A toy robot needs a cover for the front of its left upper leg. Take x rearward from the rear axle, y outward to the left from the middle plane and z up from the floor, in mm, with the robot standing. The torso offers a flange 2 mm thick, its front face at x -45, with one screw hole at y 28, z 88. Inboard of it the torso's side wall, at y 17 to 19.5, comes forward to x -50.5 above z 84, and to -57.5 at the knee. The knee hub, 10.6 in diameter round x -54, z 76, reaches out to y 20.4. Inboard of the side wall lies the torso's front plate, its face at x -50, with an arched bead that stands forward to x -53; the bead's outer edge runs from y 15.2, z 87.7 through y 12.4, z 93.8 to y 5.5, z 98.5. A hip guard is glued on and bears on the cover's front at x -52.7, near z 105. The cover may span z 77 to 113 and come forward to x -57. It moves with the torso and carries only handling loads. 50,000 a year.

This is a cover that has to fit round other things, so its inner side is shaped by them. I mould it in black ABS as a shell open to the rear, with sides of 1.5 mm and a front of about 1.8.

Two blocks make it up. The lower one ends at y 35 outside, and its inner edge slants outward below z 86 to pass the knee hub. The upper one runs inward to y 9.5 across the torso's wall, so the back is cut away there to x -50.7. Its front lies at x -52.5 to -52.8, which gives the hip guard its seat.

One screw is strong enough for a piece with no working load. It comes from behind, where it doesn't show, into a boss that runs from the flange to the front wall and gives the thread about 6 mm. But it doesn't keep the cover from turning: with the screw alone, a push outward at the top can turn it by more than 10°, against friction alone, before its inner edge meets the knee hub. So a peg 2 mm in diameter on the rear edge of its top wall, at y 24, z 103.2, stands 1.8 mm into a hole of 2.1 in the flange, which I ask of the torso's designer. The play of peg and screw, 0.15 mm together over the 15.7 mm between them, then leaves about half a degree. The peg is thicker than the wall and overhangs it inside by 0.7 mm, so it runs on forward along the wall as a rib, right to the front, or it would catch on the mould's core. Raised panels and five grooves about 0.5 mm deep break up the front; all of them face forward, so they need no side cores. Solid panels would make the front 2.5 to 2.7 mm thick and show sink marks, so they are hollowed from behind, round the boss, to leave about 1.8 mm. The hollows end 1 to 1.5 mm inside the panels' edges, which keeps the front from getting thin at the steps.

The part in build123d (millimetres):

```python
"""Left thigh, mirrored from the right one. Here y runs to the robot's right, so the piece lies at negative y."""

import functools
import math
from collections import namedtuple
from build123d import *

THIN = 1.5
DRAFT = 0.8
PILOT = 1.8
GRIP = 4.5
BOSS = 5
PEG = 2
THIGH_SCREW = (28, 88)
THIGH_PEG = (24, 103.2)  # enters a hole of 2.1 in the torso's flange


def polar(centre, radius, angle):
    return centre[0] + radius * math.cos(math.radians(angle)), centre[1] + radius * math.sin(math.radians(angle))


def bearing(start, end):
    return math.degrees(math.atan2(end[1] - start[1], end[0] - start[0]))


def swung(point, centre, angle):
    """A point turned clockwise about a centre."""
    return polar(centre, math.dist(point, centre), bearing(centre, point) - angle)


SIDE, PLAN, FRONT = "y", "z", "x"  # (x, z) along y; (x, y) along z; (y, z) along x
Disc = namedtuple("Disc", "u v d")


def disc(at, d):
    return Disc(at[0], at[1], d)


def rect(u0, u1, v0, v1, r=0):
    return [(u0, v0, r), (u1, v0, r), (u1, v1, r), (u0, v1, r)]


def tile(at, wide, high, r=0, angle=0):
    """A rectangle about its centre."""
    return [(*swung((at[0] + u, at[1] + v), at, -angle), r) for u, v, _ in rect(-wide / 2, wide / 2, -high / 2, high / 2)]


def bar(start, end, wide):
    """A round-ended bar over two centres."""
    return tile(((start[0] + end[0]) / 2, (start[1] + end[1]) / 2), math.dist(start, end) + wide, wide, 0.47 * wide, bearing(start, end))


def shifted(outline, du, dv=0):
    return [(u + du, v + dv, *r) for u, v, *r in outline]


def corners(outline):
    """Each corner with the directions of the edges before and after it, and its radius."""
    points = [Vector(*corner[:2]) for corner in outline]
    for k, (point, corner) in enumerate(zip(points, outline)):
        yield point, (point - points[k - 1]).normalized(), (points[(k + 1) % len(points)] - point).normalized(), corner[2] if len(corner) > 2 else 0


def inset(outline, by):
    if isinstance(outline, Disc):
        return outline._replace(d=outline.d - 2 * by)
    hand = math.copysign(1, sum(a[0] * b[1] - a[1] * b[0] for a, b in zip(outline, outline[1:] + outline[:1])))
    moved = []
    for point, before, after, r in corners(outline):
        point += Vector(0, 0, hand).cross(before + after) * by / (1 + before.dot(after))
        moved.append((point.X, point.Y, r and max(r - by * math.copysign(1, hand * before.cross(after).Z), 0.15)))
    return moved


def spot(view, u, v, level):
    return Vector({SIDE: (u, level, v), PLAN: (u, v, level), FRONT: (level, u, v)}[view])


def sketch(view, outline, level):
    """The outline as a closed wire of lines and arcs at that level."""
    if isinstance(outline, Disc):
        return Wire.make_circle(outline.d / 2, Plane(spot(view, outline.u, outline.v, level), z_dir=spot(view, 0, 0, 1)))
    runs = []
    for k, (point, before, after, r) in enumerate(corners(outline)):
        half = math.acos(max(-1, min(1, before.dot(after)))) / 2
        room = 0.49 * min(math.dist(outline[k][:2], outline[j % len(outline)][:2]) for j in (k - 1, k + 1))
        reach = min(r * math.tan(half), room)
        run = [point - before * reach, point + (after - before).normalized() * reach * math.tan(half / 2), point + after * reach] if r else [point]
        runs.append([spot(view, p.X, p.Y, level) for p in run])
    edges = []
    for run, following in zip(runs, runs[1:] + runs[:1]):
        edges += [Edge.make_three_point_arc(*run)] if len(run) == 3 else []
        edges.append(Edge.make_line(run[-1], following[0]))
    return Wire(edges)


def blend(view, *sections, smooth=False):
    """A loft through (level, outline) sections."""
    return Solid.make_loft([sketch(view, outline, level) for level, outline in sections], ruled=not smooth)


def prism(view, outline, start, end, by=None):
    """An extrusion from level start to level end, drawn in there by the draft or by a given amount."""
    by = abs(end - start) * math.tan(math.radians(DRAFT)) if by is None else by
    if by == 0:
        return Solid.extrude(Face(sketch(view, outline, start)), spot(view, 0, 0, end - start))
    if isinstance(outline, Disc):
        return Solid.make_cone(outline.d / 2, outline.d / 2 - by, abs(end - start), Plane(spot(view, outline.u, outline.v, start), z_dir=spot(view, 0, 0, end - start)))
    return blend(view, (start, outline), (end, inset(outline, by)))


def through(view, outline, half=120):
    """A profile that runs right across a piece."""
    return prism(view, outline, -2 * half, 2 * half, 0)


def pad(view, start, end, *outlines, by=None):
    add([prism(view, outline, start, end, by) for outline in outlines])


def pocket(view, start, end, *outlines, by=None):
    add([prism(view, outline, start, end, by) for outline in outlines], mode=Mode.SUBTRACT)


def holes(view, start, end, d, *points):
    pocket(view, start, end, *(disc(point, d) for point in points), by=0)


def pilots(view, top, bottom, *points):
    """Holes for thread-forming screws; the deep ones are drafted."""
    deep = abs(bottom - top)
    if deep > GRIP:
        pocket(view, top, bottom, *(disc(point, PILOT + 0.06) for point in points), by=0.011 * deep)
    else:
        holes(view, top, bottom, PILOT, *points)


def bosses(view, foot, top, *points, floor=0.5):
    """Screw bosses, cored down to just above their feet."""
    pad(view, foot, top, *(disc(point, BOSS + abs(top - foot) * 0.02) for point in points))
    pilots(view, top, foot + math.copysign(floor, top - foot), *points)


def cut(*solids):
    add(list(solids), mode=Mode.SUBTRACT)


def sloped(outline, back, profile):
    """A block that stands out forward from the level back; its front follows the side profile."""
    return prism(FRONT, outline, back, min(p[0] for p in profile) - 1) & through(SIDE, [*profile, (back + 5, profile[-1][1]), (back + 5, profile[0][1])])


def sloped_room(outline, back, profile, wall=THIN):
    return sloped(inset(outline, wall), back, shifted(profile, 1.2 * wall, -0.3 * wall))


@functools.cache
def make_thigh_right():
    lower = [(22.5, 78), (35, 78, 1), (35, 91.7, 1), (15.2, 91.4, 1), (16.5, 86), (21.7, 82.5)], [(-51.8, 77), (-54, 89), (-53.5, 93)]
    upper = [(15.3, 90), (32.5, 90), (32, 99), (20, 107.5), (9.5, 111.5), (9.5, 98.5)], [(-52.5, 88), (-52.8, 113)]
    panels = [(16, 93.5), (25, 93.5), (25, 97), (20, 97), (20, 102.5), (16, 104.5)], bar((28.7, 94.5), (28.7, 96), 3.4)
    low_panel, low_face = [(23.5, 79.8), (30, 79.8), (30, 88.3), (18.5, 88.3)], [(-52.9, 78), (-54.8, 89)]
    with BuildPart() as thigh:
        add([sloped(outline, -45, face) for outline, face in (lower, upper)])
        cut(*(sloped_room(outline, -45, face) for outline, face in (lower, upper)))
        pocket(FRONT, -44, -50.7, [(5, 70), (24.4, 70), (24.4, 84), (23, 86), (23, 95), (20, 96), (20, 115), (5, 115)])
        pad(FRONT, -52.5, -53.5, *panels)
        add(sloped(low_panel, -52.25, low_face))
        # the panels are hollowed from behind, so that the front stays about 1.8 thick
        pocket(FRONT, -50, -51.7, *(inset(outline, 1) for outline in panels))
        cut(sloped_room(low_panel, -50, low_face))
        for k in range(5):
            pocket(FRONT, -55, -51.9 - 0.35 * k, rect(31.2, 33.6, 79.7 + 1.9 * k, 80.7 + 1.9 * k), by=0)
        bosses(FRONT, -53, -45, THIGH_SCREW)
        pad(FRONT, -51.2, -43.2, disc(THIGH_PEG, PEG + 0.17))  # a rib along the top wall, which ends in the peg that keeps the cover from turning
    return thigh.part


piece = make_thigh_right()
about = Plane.XZ

with BuildPart() as left:
    add(mirror(piece, about, mode=Mode.PRIVATE))

result = left.part
```
